Design the internal gear that turns a robot's wheel. Three planets drive it, each with 39 teeth of module 1 at a 20° pressure angle, on fixed centres 27 mm from the wheel's axis. Measured outward from the hub's seat, the planets run from 2.1 to 12.1 mm. The hub has a register of 116.05 mm, 2 mm deep, and six M4 threads on a 106 mm circle. A grease cap with a 116.1 mm register closes the outer side and shares those screws. The peak torque is 31 N m, in both directions, at up to 135 rpm. 600 gears are made a year.

The planets' centres fix the tooth count: 2 × 27 + 39 = 93 teeth. The ring is 13 mm wide, so the planets' full 10 mm stays in mesh with 0.9 mm to spare outside.

At peak torque the teeth carry 31 / 0.0465 = 667 N. If one planet took it all, the root stress would be about 130 MPa (667 N over 10 mm at module 1, form factor 0.5). Strength is no problem; wear over years of reversing is, so the gear is 42CrMo4, hardened after broaching. Broaching cuts all the teeth in a plain through bore, which is why the ring has no shoulder inside.

The outside is 116 mm and is ground after hardening, because it centres both hub and cap. Six 4.5 mm holes pass the screws, with 3 mm of steel left to the tooth roots and 2.75 mm to the rim. Both faces are plain, so they can be sealed with liquid gasket.

The part in CadQuery (millimetres):

```python
"""Ring gear. z runs outward along the wheel's axis, and the hub's seat is at z = 46."""

import math
import cadquery as cq

MODULE_M = 1
RING_TEETH = 93
BACKLASH = 0.08
RING_GEAR = [(116, 46, 59)], [(MODULE_M * (RING_TEETH - 2), 46, 59)]
CAP_CIRCLE = 106
CLEAR = {3: 3.4, 4: 4.5, 5: 5.5, 6: 6.6, 8: 9}


def polar(radius, degrees):
    return radius * math.cos(math.radians(degrees)), radius * math.sin(math.radians(degrees))


def gear(plane, teeth, tip, root, thicker):
    """Involute outline, 20 degrees, with a tooth on +x."""
    pitch = MODULE_M * teeth / 2
    base = pitch * math.cos(math.radians(20))

    def involute(r):
        a = math.acos(base / r)
        return math.degrees(math.tan(a) - a)

    def half(r):
        return 90 / teeth + math.degrees(thicker / 2 / pitch) + involute(pitch) - involute(r)

    middle = (root + tip) / 2
    outline = plane.moveTo(*polar(root, -half(root)))
    for k in range(teeth):
        mid = 360 * k / teeth
        outline = (
            outline
            .threePointArc(polar(middle, mid - half(middle)), polar(tip, mid - half(tip)))
            .lineTo(*polar(tip, mid + half(tip)))
            .threePointArc(polar(middle, mid + half(middle)), polar(root, mid + half(root)))
            .lineTo(*polar(root, mid + 360 / teeth - half(root)))
        )
    return outline.close()


HUB_FACE = RING_GEAR[0][0][1]


def ring_gaps():
    pitch = MODULE_M * RING_TEETH / 2
    plane = cq.Workplane("XY", origin=(0, 0, HUB_FACE))
    return gear(plane, RING_TEETH, pitch + 1.25 * MODULE_M, pitch - MODULE_M + 0.15, BACKLASH).extrude(20)


[(outside, bottom, top)], [(bore, _, _)] = RING_GEAR

gear_ring = (
    cq.Workplane("XY", origin=(0, 0, bottom))
    .circle(outside / 2)
    .circle(bore / 2)
    .extrude(top - bottom)
    .edges("%CIRCLE")
    .chamfer(0.5)
)
cap_holes = (
    cq.Workplane("XY", origin=(0, 0, top))
    .polarArray(CAP_CIRCLE / 2, 0, 360, 6)
    .circle(CLEAR[4] / 2)
    .extrude(-20)
)

result = gear_ring.cut(cap_holes).cut(ring_gaps())
```
